Two halves of a ride-on balance board twist against each other by up to 12 degrees each way, and this part is the hinge between them. Each half has a 30 mm H7 bore that runs from 0.5 to 53 mm from the mid-plane, with a 1 mm thrust washer against its outer end. A third such washer fills the 1 mm gap between the halves. Standard DIN 471 rings for a 30 mm shaft must hold the stack together. A wrapped bundle of leads, 20 mm across, passes through the hinge along its axis, and a connector starts 74 mm from the mid-plane. With a rider on board, bumps bend the joint with 80 N m at the mid-plane. It works outdoors, in grit and damp, and is greased only at assembly. We need 100 a year.

The leads need a hollow hinge, so I turn a C45 steel tube with a 23 mm bore, which leaves 1.5 mm all round the bundle. The outside is 29.94 mm, for a free running fit in the 30 mm bores. At the mid-plane 80 N m gives 80,000/1,717 = 47 MPa, so the wall of about 3.5 mm is ample.

The ring grooves start 54.1 mm from the mid-plane. That is bore end plus washer plus 0.1 mm, so the halves turn freely with little end play. The grooves are 28.6 mm across and 1.6 mm wide, and 2.8 mm of wall remains under them. The ends stand at 59 mm, which leaves a 3.3 mm shoulder outside each groove.

Grease has to last, so each journal has a waist 0.3 mm deep from 18 to 36 mm as a pocket. Ends are chamfered inside and out, to enter the bores and spare the leads. A phosphate coat holds grease and slows rust.

The part in FreeCAD (millimetres):

```python
"""Pivot tube."""

import FreeCAD as App
import Part
from FreeCAD import Vector

BARREL_TO = 53
PIVOT_D = 30
PIVOT_BORE = 23
PIVOT_HALF = 59
PIVOT_PLAY = 0.06
WASHER_T = 1
GREASE_POCKET = (18, 36, 0.3)  # from, to and depth of the waist of each journal, which holds its grease
RING_GROOVE_D = 28.6
RING_GROOVE_W = 1.6


def both_sides(points):
    """Half an outline and its mirror image about the x axis."""
    return [*points, *[(x, -y) for x, y in points[::-1]]]


def lathe(points):
    """The half section of a round piece about z, from (radius, z) points."""
    corners = [Vector(x, 0, z) for x, z in points]
    return Part.Face(Part.makePolygon([*corners, corners[0]]))


RING_X = BARREL_TO + WASHER_T + 0.1

r, groove, bore = (PIVOT_D - PIVOT_PLAY) / 2, RING_GROOVE_D / 2, PIVOT_BORE / 2
start, end, depth = GREASE_POCKET
half = [
    (r, start),
    (r - depth, start),
    (r - depth, end),
    (r, end),
    (r, RING_X),
    (groove, RING_X),
    (groove, RING_X + RING_GROOVE_W),
    (r, RING_X + RING_GROOVE_W),
    (r, PIVOT_HALF - 1),
    (r - 1, PIVOT_HALF),
    (bore + 0.8, PIVOT_HALF),
    (bore, PIVOT_HALF - 0.8),
]
pivot = lathe(both_sides(half)).revolve(Vector(0, 0, 0), Vector(0, 0, 1), 360)

result = pivot
Part.show(result)
```
